This is the front half of a toy robot's round head, about 130 mm across; from the head's centre (front −y, up +z, seam at y = 0), foam discs 38 mm wide and 5 mm thick leave forwards over a 1.6 mm deck with its top at z = −11.1, to be held at its edge at x = ±29, y = −44. A clear visor, 79 mm wide and reaching from z = 0 to 29, has ears at x, z = (±21.5, 32.5) and (±12.1, 3.3) and takes a 50 N thumb push, while the rear half brings 2.6 mm screws to (±41, −14, 33) and (±53, −10, −18). Below, the head must sit without turning in the torso's roof (z = −49 to −46), through a 34.3 mm hole with a 4.3 mm slot reaching 20.15 mm forward, and let six leads through; 100,000 a year.

A hollow half ball at 100,000 a year is a moulding, in ABS for toughness, with 2 mm walls. Everything draws along y.

The mouth is 45 mm wide and about 7.3 mm high inside. Its sill lies a little over 0.4 mm below the deck, so a disc cannot catch on it. Slotted ribs at x = ±29 grip almost 3 mm of the deck's edge.

The visor goes in from behind, so the thumb pulls on its screws, 12.5 N on average on each of four posts. The face is sunk 1.3 mm for the mask, and the inside is built up behind it to keep the wall even. The posts for the rear half's screws are hollow down to the wall, which avoids sink marks outside.

The neck is a half collar of 34 mm. Its flange, 42 mm across, lies 0.15 mm under the roof, and a 4 mm key in the slot stops turning. A 30 mm bore passes the leads. A tongue 0.9 mm wide and 1.2 mm high aligns the seam.

The model, in CadQuery:

```python
"""Head front."""

import math
import cadquery as cq

LEFT, RIGHT = 1, -1  # the robot's own sides, along x
WALL = 2  # of the shells
THIN = 1.6  # inner mouldings
EDGE = 1  # radius of moulded edges
HEAD_R = 64
CHIN_Z = -44
CHIN_R = 6
MASK_DEPTH, RELIEF, RELIEF_EDGE, RELIEF_CORNER = 1.3, 1.5, 0.9, 2
BROW_Z, MASK = 35.5, [(40.5, 26), (47, 2), (40.7, -2), (36.5, -19.5), (42.5, -37.5), (30, -48)]
MUZZLE = [(0, 6), (31, -4), (29, -19), (23.5, -31.5), (0, -33)]
VISOR_Z, VISOR = (29.2, 11.3), [(35.4, 21), (39.5, 8.3), (29.3, 0.3)]  # top and bottom at the middle; the end's corners
MOUTH_W, MOUTH_Z, MOUTH_H = 45, -11.5, 7.2
PENTAGON = [(0, 41), (14.3, 46.5), (10, 56.5)]
CROWN_PANEL, CROWN_PANEL_END = [(24, 24), (45.5, 44)], 28.5  # its edges' angles from the top, at the seam and at the end
EAR_Z = -4  # height of the pod's widest line
EAR = [(0, 66, 37, -19.5), (17, 65, 35.5, -18.5), (34.5, 61.8, 32.5, -16)]  # |y|, outer x, top, bottom
EAR_R = 105
EAR_MARKS, EAR_MARK = [(53, 25.5), (55, 17.2), (56.4, 8.9), (57, 0.6), (56.9, -7.7)], (6.4, 6.4)
EAR_MARK_DEPTH = 1
PILOT_D = 2.1
PILOT_DEPTH = 7.2
BOSS_D = 5.4
NEST = 1.2
PIN_DRAFT = 0.6
POST_L = 30
HEAD_SCREWS = [(41, -14, 33), (53, -10, -18)]
WEB = 0.95
LIP_W = 0.9
LIP_H = 1.2
PLINTH_R, PLINTH_Z = 33, -45.95
NECK_R = 17
NECK_FLANGE_R = 21
NECK_FLANGE_Z = (-51.2, -49.15)
NECK_KEY = (4, 20)
DECK_Z = MOUTH_Z + 0.4  # the disc passes over the mouth's sill
DECK_RIB_X = 29
DECK_RIB_Y = 41
DECK_GRIP = 3
VISOR_EAR_X = (20, 14)
VISOR_EAR_OUT = 6


def slope(degrees):
    return math.tan(math.radians(degrees))


def polar(radius, degrees, centre=(0, 0)):
    return centre[0] + radius * math.cos(math.radians(degrees)), centre[1] + radius * math.sin(math.radians(degrees))


def across(y):
    """The plane at y whose own x and y are x and z; it looks forward."""
    return cq.Plane((0, y, 0), xDir=(1, 0, 0), normal=(0, -1, 0))


def symmetric(half):
    """The outline of which this is the half at +x."""
    return [*((-x, z) for x, z in half if x), *reversed(half)]


def beyond(point, normal):
    """A large block on the side of a plane to which its normal points."""
    return cq.Workplane(cq.Plane(point, normal=normal)).box(600, 600, 300, centered=(True, True, False))


def polygon(points, corner=0.0):
    outline = cq.Workplane().polyline(points).close().val()
    return outline.fillet2D(corner, outline.Vertices()) if corner else outline


def rectangle(width, height, centre=(0, 0), corner=0.0):
    x, y = centre
    return polygon([(x + i * width / 2, y + k * height / 2) for i, k in ((-1, -1), (1, -1), (1, 1), (-1, 1))], corner)


def grown(outline, amount):
    return outline.offset2D(amount, "intersection")[0] if amount else outline


def lofted(sections, ruled=True):
    return cq.Workplane(obj=cq.Solid.makeLoft(sections, ruled))


def drafted(outline, plane, height, draft=1.0):
    """An outline raised from a plane; it narrows as it rises, or widens if the draft is negative."""
    base = cq.Location(plane)
    top = base * cq.Location(cq.Vector(0, 0, height))
    return lofted([outline.moved(base), grown(outline, -abs(height) * slope(draft)).moved(top)])


def turned(profile, plane):
    """A profile of (radius, height) points turned about the plane's normal."""
    solid = cq.Workplane("XZ").polyline(profile).close().revolve(360, (0, 0, 0), (0, 1, 0))
    return cq.Workplane(obj=solid.val().moved(cq.Location(plane)))


def rod(plane, diameter, start, end, draft=0.0):
    """A round post or pin along the plane's normal, of that diameter at start; it widens toward end by the draft."""
    far = diameter / 2 + abs(end - start) * slope(draft)
    return turned([(0, start), (diameter / 2, start), (far, end), (0, end)], plane)


def ball(radius):
    return cq.Workplane(cq.Plane((0, 0, 0), xDir=(0, 0, -1), normal=(1, 0, 0))).sphere(radius)


def both_sides(solid):
    return solid.mirror("YZ", (0, 0, 0), union=True)


def slab(x, y, z):
    """A block between these pairs of coordinates."""
    size = [abs(b - a) for a, b in (x, y, z)]
    return cq.Workplane(origin=(min(x), min(y), min(z))).box(*size, centered=False)


def post(joint, length):
    return rod(joint, BOSS_D, 0, -length, PIN_DRAFT)


def pilot(joint, depth=PILOT_DEPTH):
    """The hole in which the screw cuts its thread, with a lead-in."""
    mouth = PILOT_D / 2 + PILOT_DEPTH / 2 * slope(PIN_DRAFT)
    return turned([(0, 0.1), (PILOT_D / 2 + 0.4, 0.1), (mouth, -0.3), (mouth - depth * slope(PIN_DRAFT), -depth), (0, -depth)], joint)


def head_joints():
    return [cq.Plane((hand * x, y, z), xDir=(-1, 0, 0), normal=(0, 1, 0)) for x, y, z in HEAD_SCREWS for hand in (LEFT, RIGHT)]


def visor_joints():
    """Two above the visor and two below it; the y of each plane points at the visor."""
    joints = []
    for x, crest, (end_x, end_z), out in zip(VISOR_EAR_X, VISOR_Z, (VISOR[0], VISOR[-1]), (1, -1)):
        radius = (end_x ** 2 + (crest - end_z) ** 2) / (2 * (crest - end_z))
        for hand in (LEFT, RIGHT):
            angle = math.degrees(math.acos(hand * x / radius))
            (u, z), (i, k) = polar(radius + out * VISOR_EAR_OUT, angle, (0, crest - radius)), polar(out, angle)
            y = PILOT_DEPTH - math.sqrt((HEAD_R - MASK_DEPTH - WALL) ** 2 - u ** 2 - z ** 2)
            joints.append(cq.Plane((u, y, z), xDir=(k, 0, -i), normal=(0, 1, 0)))
    return joints


def ear_pod(inset):
    sections = []
    for k, (y, x, top, bottom) in enumerate(EAR):
        centre, radius, top, bottom = x - EAR_R, EAR_R - inset, top - inset, bottom + inset
        arc = [(centre + math.sqrt(radius ** 2 - (z - EAR_Z) ** 2), z) for z in (top, EAR_Z, bottom)]
        section = (
            cq.Workplane()
            .moveTo(*arc[0])
            .threePointArc(arc[1], arc[2])
            .lineTo(HEAD_R / 2 + 8, bottom)
            .lineTo(HEAD_R / 2 + 8, top)
            .close()
            .val()
        )
        if not inset:
            section = section.fillet2D(EDGE, sorted(section.Vertices(), key=lambda v: v.X)[2:])
        sections.append(section.moved(cq.Location(across(-(y - inset * k / 2)))))
    pod = lofted(sections, ruled=False)
    if not inset:
        pod = pod.faces("<Y").edges().fillet(0.8 * EDGE)
    return pod


def head_form(inset=0.0):
    """The ball of the head with its flat chin and ear pods, in front of the seam; with an inset, the room inside."""
    return (
        ball(HEAD_R - inset)
        .intersect(beyond((0, 0, CHIN_Z + inset), (0, slope(1), 1)))
        .faces("%PLANE").edges().fillet(CHIN_R - inset)
        .intersect(beyond((0, 0, 0), (0, -1, 0)))
        .union(both_sides(ear_pod(inset)))
    )


def on_face(point, apex, y):
    """Where the line from the apex (y, z) through that (x, z) of the face crosses the plane at y."""
    x, z = point
    own = -math.sqrt(max(HEAD_R ** 2 - x * x - z * z, 25 ** 2))
    share = (y - apex[0]) / (own - apex[0])
    return x * share, apex[1] + (z - apex[1]) * share


def face_field(half, apex, crest=None, grow=0.0, corner=0.0):
    """A field of the face, with walls that lean toward the apex; with a crest its top edge is an arc."""
    sections = []
    for y in (-HEAD_R - 4, -12):
        points = [on_face(point, apex, y) for point in symmetric(half)]
        outline = cq.Workplane().polyline(points)
        if crest:
            outline = outline.threePointArc(on_face((0, crest), apex, y), points[0])
        section = outline.close().val()
        if corner:
            section = section.fillet2D(corner, section.Vertices())
        sections.append(grown(section, grow).moved(cq.Location(across(y))))
    return lofted(sections)


def mask_field(grow=0.0):
    return face_field(MASK, (250, -5), BROW_Z, grow)


def muzzle_field(grow=0.0):
    return face_field(MUZZLE, (-250, -14), grow=grow)


def rounded_relief(field):
    """What a field raises on the head, with every edge rounded but the seam."""
    return (
        field.intersect(ball(HEAD_R + RELIEF))
        .cut(ball(HEAD_R - 1))
        .edges()
        .filter(lambda e: e.positionAt(0.5).Length > HEAD_R + RELIEF - 0.01 and abs(e.positionAt(0.5).y) > 0.1)
        .fillet(RELIEF_EDGE)
    )


def crown_panel():
    sections = [polygon([polar(r, 90 - edge[k]) for r, edge in ((45, CROWN_PANEL[0]), (75, CROWN_PANEL[0]), (75, CROWN_PANEL[1]), (45, CROWN_PANEL[1]))])
                .moved(cq.Location(across(-y)))
                for k, y in enumerate((0, CROWN_PANEL_END))]
    field = lofted(sections).faces("<Y").edges().sort(lambda e: e.Length())[-2:].fillet(RELIEF_CORNER)
    return rounded_relief(field)


def visor_outline():
    top, tip = VISOR[0], VISOR[-1]
    return (
        cq.Workplane()
        .polyline(VISOR[::-1])
        .threePointArc((0, VISOR_Z[0]), (-top[0], top[1]))
        .polyline([(-x, z) for x, z in VISOR])
        .threePointArc((0, VISOR_Z[1]), tip)
        .close()
        .val()
    )


def visor_prism(grow):
    """The visor's outline along y, narrowing toward the front."""
    return drafted(grown(visor_outline(), grow + 0.4), across(-40), 26, 1.5)


def head_skin():
    skin = (
        head_form()
        .union(both_sides(crown_panel()))
        .union(rounded_relief(face_field(PENTAGON, (-150, 48), corner=RELIEF_CORNER)))
        .cut(mask_field().cut(ball(HEAD_R - MASK_DEPTH)).cut(muzzle_field()))
    )
    for at in EAR_MARKS:
        mark = drafted(rectangle(*EAR_MARK, at, 0.6), across(EAR_MARK_DEPTH - EAR[-1][0]), EAR_MARK_DEPTH + 0.1, -5)
        skin = skin.cut(both_sides(mark))
    return skin


def seam_prism(inset, height):
    """The outline of the head at the seam, raised toward the rear."""
    return cq.Workplane("ZX").newObject(head_form(inset).faces(">Y").vals()).extrude(height)


HEAD_LIP_GAPS = [(36, 20, (0, HEAD_R)), (74, 20, (0, CHIN_Z))]


def tongue():
    """The inner part of the front wall at the seam, raised toward the rear, except in the gaps (width, height, centre)."""
    lip = seam_prism(WALL - LIP_W, LIP_H).cut(seam_prism(WALL, LIP_H))
    for width, height, (x, z) in HEAD_LIP_GAPS:
        lip = lip.cut(slab((x - width / 2, x + width / 2), (-1, LIP_H + 1), (z - height / 2, z + height / 2)))
    return lip


def neck():
    """Plinth, spigot and flange under the chin, in front of the seam; the roof of the torso lies between plinth and flange."""
    (low, high), lean = NECK_FLANGE_Z, -slope(0.7)
    plinth = rod(cq.Plane.XY(), 2 * PLINTH_R, PLINTH_Z - 1, CHIN_Z + 1).cut(beyond((0, 0, PLINTH_Z), (0, lean, -1)))
    flange = (
        rod(cq.Plane.XY(), 2 * NECK_FLANGE_R, low - 1, high + 1)
        .cut(beyond((0, 0, low), (0, lean, -1)))
        .cut(beyond((0, 0, high), (0, lean, 1)))
    )
    return (
        plinth
        .union(rod(cq.Plane.XY(), 2 * NECK_R, high - 1, CHIN_Z))
        .union(flange)
        .intersect(beyond((0, 0, 0), (0, -1, 0)))
        .union(slab((-NECK_KEY[0] / 2, NECK_KEY[0] / 2), (-NECK_KEY[1], 1 - NECK_R), (high - 1, PLINTH_Z + 1)))
    )


def deck_claws():
    """Slotted ribs that take the corners of the launcher's deck."""
    rib = drafted(rectangle(THIN, 13, (DECK_RIB_X, DECK_Z - 1.5)), across(-DECK_RIB_Y), 20, -PIN_DRAFT)
    slot = slab((0, HEAD_R), (-(DECK_RIB_Y - 1), -(DECK_RIB_Y + DECK_GRIP)), (DECK_Z - THIN - 0.05, DECK_Z + 0.15))
    return both_sides(rib.cut(slot))


def head_webs():
    """A web from each screw boss to the wall."""
    webs = []
    for x, y, z in HEAD_SCREWS:
        plane = cq.Plane((x, y - NEST - 0.5, z), xDir=(x, 0, z), normal=(0, -1, 0))
        webs.append(both_sides(drafted(rectangle(14, WEB, (7, 0)), plane, 40, -PIN_DRAFT)))
    return webs


def neck_bore():
    return rod(cq.Plane.XY(), 2 * (NECK_R - WALL), NECK_FLANGE_Z[0] - 2, CHIN_Z + 4)


def make_head_front():
    backing = mask_field(WALL).cut(ball(HEAD_R - MASK_DEPTH - WALL)).cut(muzzle_field(-WALL))
    room = head_form(WALL).cut(backing)
    hollow = room
    for joint in (*head_joints(), *visor_joints()):
        hollow = hollow.cut(post(joint, POST_L))
    for web in head_webs():
        hollow = hollow.cut(web)
    hollow = hollow.cut(deck_claws())

    shell = head_skin().union(neck()).cut(hollow).union(tongue())
    # pilots that run on to the wall of the room, so that no solid post marks the outside
    for joint in head_joints():
        shell = shell.cut(pilot(joint, POST_L).intersect(room))
    for joint in visor_joints():
        shell = shell.cut(pilot(joint))
    mouth = drafted(rectangle(MOUTH_W, MOUTH_H + 0.2, (0, MOUTH_Z + MOUTH_H / 2), 0.6), across(-54), 12, PIN_DRAFT)
    return shell.cut(neck_bore()).cut(visor_prism(0)).cut(mouth)


result = make_head_front()
```
